We need 12,000 moving blades a year for a 600 V, 30 A switch used indoors, three to a switch. Each turns 40 degrees with a moulded rotor, whose 10 mm square steel spine passes through the blade and must stay insulated from it; the rotor's collar round the blade is 32 mm in diameter. Two sprung contacts grip a 3 mm thickness with 19 N a leg. Measured from the rotor axis with the switch closed, the line contact grips along a line straight below, from 35 to 49 mm down, and its mouth reaches 4.7 mm toward the opening side. The load contact grips along a level line 22 mm above, from 0 to 14 mm toward the opening side, and must never lose the blade. Opening swings the lower end toward that side, through steel arc plates whose notches end 52 mm below the axis, and must leave at least 16 mm. The deck above is 34 mm from the axis.

Both contacts want the same flat, smooth 3 mm plate, so the blade is blanked from copper, its edges rounded in a tumbler so that they don't scrape the contacts, then silvered. At 12,000 a year a blanking die pays.

The toe reaches 49 mm down, across the whole line contact. Its trailing edge slopes from 1 mm past the grip line near the hub to 6 mm past it at the tip. The tip therefore leaves last and takes the arc, while the copper nearer the hub stays clean. After 40 degrees the gap is 18 mm.

The upper end is a sector of 29 mm radius, 7 mm beyond the load contact's grip line. It covers that contact's full 14 mm in both end positions, with about 1 mm to spare.

The 16 mm square hole leaves 3 mm round the spine's flats for insulation, and its shape keys the blade in the moulding. Beside it two webs of 5.5 x 3 mm carry 30 / 33 = 0.9 A/mm².

CAD program (FreeCAD, mm):

```python
"""Blade. As it stands closed. The toe breaks at the line contact, tip last, and opens 18; the sector never leaves the load contact."""

import FreeCAD as App
import Part
from FreeCAD import Vector

HEAVY = 3
STRAP = 14
BLADE_R = 49
BLADE_WIPE = 6
SECTOR_R = 29
SPINE = 10
HUB_R = 16


def plate(points, t):
    """A flat of thickness t; a third number rounds that corner."""
    corners = [Vector(p[0], p[1], 0) for p in points]
    flat = Part.Face(Part.makePolygon(corners + corners[:1])).extrude(Vector(0, 0, t))
    for x, y, r in (p for p in points if len(p) == 3):
        middle = Vector(x, y, t / 2)
        flat = flat.makeFillet(r, [e for e in flat.Edges if e.CenterOfMass.distanceToPoint(middle) < 1e-4])
    return flat


def oblong(x0, x1, y0, y1, r=0):
    return [(*p, r) if r else p for p in ((x0, y0), (x1, y0), (x1, y1), (x0, y1))]


eye, bore = HUB_R - 2.5, SPINE / 2 + 3

sector = Part.makeCylinder(SECTOR_R, HEAVY).common(plate(oblong(-1, SECTOR_R, 7, 2 * SECTOR_R), HEAVY))
sector = sector.makeFillet(1.5, [e for e in sector.Edges if e.BoundBox.ZLength > HEAVY / 2])

blade = sector.fuse(plate([(-eye, eye, 10), (-eye, -eye, 10), (-1, -eye, 1.5), (-1, STRAP + 1 - BLADE_R, 5), (-BLADE_WIPE, -BLADE_R, 1.5),
                           (BLADE_WIPE, -BLADE_R, 3), (eye, -35, 10), (eye, eye)], HEAVY)).removeSplitter()
blade = blade.cut(plate(oblong(-bore, bore, -bore, bore, 5), HEAVY))  # the moulding insulates it from the spine, and keys it

result = blade
Part.show(result)
```
